This is the left half of a vacuum cleaner's hollow handle, split on its centre plane: a spine on top of the wand, a grip, and a loop back over the round fan body. Heights run from the underside of the body's ring, and y rearward from the wand's axis. The wand's 41 x 56 mm coupling seats at -228, and is held by a 38 x 53 mm tongue that lies 1.2 to 2.5 mm above the seat; a 31 mm air elbow stands in the spine and opens rearward at -151.5, through a 45 x 36 mm flange with its face at y = 24; the body's tongue, 26 x 4 mm, enters at 0 with an 8 mm post at y = 18.5; the loop ends on the body's 26 x 29 mm collar at y = 75, height 167; and the dust bin pivots at y = 38, height -173, on a rib 3 mm thick and 14 mm long, and must stop when tilted 20° rearward. Inside go two 16 mm push buttons with 14 x 22 mm boards and a 14 x 44 mm lamp board; the hand lifts 2.5 kg, the wand bends the spine with 5 N·m, and 200,000 are made a year.

An ABS moulding split on the centre plane forms every opening as a half, so a plain open-and-shut mould will do. Walls are 2 mm.

The spine starts at the coupling's 41 x 56 mm and blends into a 30 x 33 mm grip that a hand can close round. The wand's 5 N·m is taken as a pair of forces, at the foot and at a rib round the elbow 72 mm above it: 5,000 / 72 = about 70 N each.

Eight bosses take thread-forming screws from the other half. Their noses stand 1 mm past the joint and nest there. The last boss passes through the body's collar and ties the loop to it.

Pairs of ribs with pockets hold the boards by their corners, without screws. A half foot with a groove carries the bin's pivot.

The part in CadQuery (millimetres):

```python
"""Left shell."""

from math import radians, sin, tan
import cadquery as cq

WALL, DRAFT, PLAY = 2, 0.6, 0.2
TOP_SEAM = 655
RING_Z = 883
PILOT = 2.3
CUFF_W = 41
CUFF_D = 56
DECK = 2.5
LIP = 1.3
BODY_Y = 75
RING_H = 4
CAP_TOP = 167
SPINE_FOOT, BEND_Z = TOP_SEAM - RING_Z, (10, 78)
SPINE, GRIP = (CUFF_W, CUFF_D, 20.8, 15), (30, 33, 28, 9)  # width, depth, radii of crown and corners
GRIP_Y, BAR_Z, FRONT_BEND, REAR_BEND = -30, 210, 29, 25  # side view
POWER_Z = 90.5
MODE_ANGLE = 48
BUTTON_D = 16
BUTTON_H = 13
GAUGE_Z = -16.5
GAUGE_LAMPS = (12, 6.7, 1.4, -3.9, -11.5)
SWITCH_BOARD_L, GAUGE_BOARD_L, SLOT_BOARD_W = 22, 44, 14
HANDLE_SCREWS = [(22, -203), (22, -190), (4, -120), (4, -55), (0, 30), (GRIP_Y + 2, 135), (25, BAR_Z), (BODY_Y, CAP_TOP + 9)]
POST_Y = 18.5
POST_D = 8
TONGUE_W = 26
BIN_BOTTOM = -171.5
INLET_Z = -151.5
INLET_D = 25
FLANGE_Y = 24
FLANGE_H = 36
HINGE_Y, HINGE_Z, BIN_TILT = 38, BIN_BOTTOM - 1.5, 20
SIDES = (-1, 1)


def lean(length, draft=DRAFT):
    return abs(length) * tan(radians(draft))


def wedge(x, y, z, draft=DRAFT):
    """A box over three spans that narrows from the start to the end of the x span."""
    h, u, v = (s[1] - s[0] for s in (x, y, z))
    e = lean(h, draft)
    middle = tuple(sum(s) / 2 for s in (x, y, z))
    plane = cq.Plane(middle, (0, 1, 0), (0, 0, -h))
    return cq.Workplane(plane).wedge(u, abs(h), v, e, e, u - e, v - e)


def span(half, middle=0):
    return middle - half, middle + half


def screw_boss(depth, hole, d=6):
    """The thread's side, whose nose nests in the other half."""
    post = (
        cq.Workplane("XZ")
        .polyline([(0, 1), (3, 1), (2.99, 0), (d / 2, 0), (d / 2 + lean(depth), -depth), (0, -depth)])
        .close()
        .revolve(360, (0, 0, 0), (0, 1, 0))
    )
    bore = (
        cq.Workplane("XZ")
        .polyline([(0, 1), (PILOT / 2, 1), (PILOT / 2, -7), (PILOT / 2 - lean(hole - 7, 1), -hole), (0, -hole)])
        .close()
        .revolve(360, (0, 0, 0), (0, 1, 0))
    )
    return post.cut(bore).rotate((0, 0, 0), (0, 1, 0), 90)


def rod(d, length, at):
    return cq.Workplane(cq.Plane(at)).circle(d / 2).extrude(length)


GRIP_FRONT = GRIP_Y - GRIP[1] / 2
POWER_AT = cq.Location((0, GRIP_FRONT - 1.15 + BUTTON_H, POWER_Z), (1, 0, 0), 90)
MODE_AT = cq.Location((0, GRIP_Y + FRONT_BEND, BAR_Z - FRONT_BEND), (1, 0, 0), 90 - MODE_ANGLE) * cq.Location((0, 0, FRONT_BEND + GRIP[1] / 2 - BUTTON_H))
GAUGE_AT = cq.Location((0, 4.6 - CUFF_D / 2, GAUGE_Z), (1, 0, 0), 90)


def handle_section(inset, width, depth, crown, corner):
    """Crowned in front and behind, flat at the sides."""
    x, y, r = width / 2 - inset, depth / 2 - inset, crown - inset
    shoulder = y - r + (r * r - x * x) ** 0.5
    s = cq.Sketch()
    for k in SIDES:
        s = s.arc((-x, k * shoulder), (0, k * y), (x, k * shoulder))
        s = s.segment((k * x, -shoulder), (k * x, shoulder))
    return s.assemble().vertices().fillet(corner - inset)


def handle_body(inset):
    """The spine, which narrows and swings forward into the grip, and the loop over the body."""
    def section(t):
        s = t * t * (3 - 2 * t)
        sizes = (a + (b - a) * s for a, b in zip(SPINE, GRIP))
        return handle_section(inset, *sizes).moved(cq.Location((0, GRIP_Y * s, BEND_Z[0] + (BEND_Z[1] - BEND_Z[0]) * t)))

    spine = cq.Workplane().placeSketch(section(0)).extrude(SPINE_FOOT - BEND_Z[0])
    swing = cq.Workplane().placeSketch(*[section(k / 8) for k in range(9)]).loft()
    path = (
        cq.Workplane("YZ")
        .moveTo(GRIP_Y, BEND_Z[1])
        .lineTo(GRIP_Y, BAR_Z - FRONT_BEND)
        .tangentArcPoint((GRIP_Y + FRONT_BEND, BAR_Z), relative=False)
        .lineTo(BODY_Y - REAR_BEND, BAR_Z)
        .tangentArcPoint((BODY_Y, BAR_Z - REAR_BEND), relative=False)
        .lineTo(BODY_Y, CAP_TOP)
        .wire()
        .val()
    )
    loop = cq.Workplane().placeSketch(section(1)).sweep(path)
    return spine.union(swing).union(loop)


def board_slot(at, length, depth):
    """Two ribs with a pocket for a board's corners"""
    slot = cq.Workplane()
    for s in SIDES:
        slot = slot.union(wedge((0, -22), span(1.3, s * length / 2), depth, -DRAFT))
    slot = slot.cut(wedge((-SLOT_BOARD_W / 2 - 0.1, 1), span(length / 2 + 0.1), (-1.7, 0.1), -DRAFT))
    return slot.val().moved(at)


within_wall = handle_body(1)

ribs = cq.Workplane()
for z in (-100, -75):
    ribs = ribs.union(wedge((0, -22), (-30, 12), span(0.6, z), -DRAFT))
ribs = ribs.cut(rod(32.4, -SPINE_FOOT, cq.Location((0, 0, SPINE_FOOT))))
# takes the wand's leverage, far above the foot
ribs = ribs.union(
    wedge((0, -22), (-30, 2.5), span(0.8, INLET_Z - 4), -DRAFT)
    .cut(rod(30.9, 6, cq.Location((0, 0, INLET_Z - 7))))
)
# backs the elbow and the bin's foot
ribs = ribs.union(
    wedge((0, -22), (7, 30), span(0.8, HINGE_Z - 2), -DRAFT)
    .cut(rod(31.4, 6, cq.Location((0, 0, HINGE_Z - 5))))
)
for z in (-1, RING_H + 1):
    ribs = ribs.union(wedge((0, -22), (POST_Y - 8, 30), span(0.8, z), -DRAFT))
ribs = (
    ribs.cut(rod(POST_D + PLAY, 10, cq.Location((0, POST_Y, -3))))
    .union(board_slot(POWER_AT, SWITCH_BOARD_L, (-4, 2.5)))
    .union(board_slot(MODE_AT, SWITCH_BOARD_L, (-4, 2.5)))
    .union(board_slot(GAUGE_AT, GAUGE_BOARD_L, (-11, 4)))
    .union(wedge((0, -6), span(GAUGE_BOARD_L / 2), (2, 4), -DRAFT).val().moved(GAUGE_AT))  # flat behind the lamp holes
    .intersect(within_wall)
)

bezel = cq.Solid.makeCone(BUTTON_D / 2 + 2 + lean(4, 3), BUTTON_D / 2 + 2, 4).moved(POWER_AT * cq.Location((0, 0, BUTTON_H - 4.5)))
shell = (
    handle_body(0)
    .union(bezel)
    .cut(handle_body(WALL))
    .intersect(cq.Workplane("YZ").rect(400, 600).extrude(-50))
    .union(ribs)
)

# the bin's foot and its gusset
shell = shell.union(wedge((0, -9), (25, HINGE_Y + 1.5 / sin(radians(BIN_TILT))), (HINGE_Z - 4, HINGE_Z)))
shell = shell.union(
    cq.Workplane("YZ")
    .polyline([(27, HINGE_Z - 3), (HINGE_Y + 3, HINGE_Z - 3), (27, HINGE_Z - 18)])
    .close()
    .extrude(-1.5)
)

inset = LIP - 0.05
shell = shell.cut(
    cq.Workplane(origin=(0, 0, SPINE_FOOT + 1.1))
    .slot2D(CUFF_D - 2 * inset, CUFF_W - 2 * inset, 90)
    .extrude(DECK - 1)
)

# openings for the buttons, the lamps, the elbow, the body's tongue and the bin's pivot
for place in (POWER_AT, MODE_AT):
    shell = shell.cut(rod(BUTTON_D + 0.5, 10, place * cq.Location((0, 0, 6))))
for y in GAUGE_LAMPS:
    shell = shell.cut(rod(1.4, 4, GAUGE_AT * cq.Location((0, y, 1))))
shell = (
    shell.cut(wedge((0, -25), (FLANGE_Y - 2.6, 32), span(FLANGE_H / 2 + 0.5, INLET_Z)))
    .cut(rod(INLET_D + 4.3, 20, cq.Location((0, 10, INLET_Z), (1, 0, 0), -90)))
    .cut(wedge((0, -TONGUE_W / 2 - PLAY), (POST_Y, 32), (-0.1, RING_H + 0.1), 0))
    .cut(rod(3.2, 7.2, cq.Location((0, HINGE_Y, HINGE_Z + 0.1), (0, 1, 0), -90)))
)

bosses = cq.Workplane()
for y, z in HANDLE_SCREWS[:2]:
    bosses = bosses.union(screw_boss(CUFF_W / 2, 11, 8.6).translate((0, y, z)))
for y, z in HANDLE_SCREWS[2:]:
    bosses = bosses.union(screw_boss(CUFF_W / 2, CUFF_W / 2).translate((0, y, z)))

result = shell.union(bosses.intersect(within_wall))
```
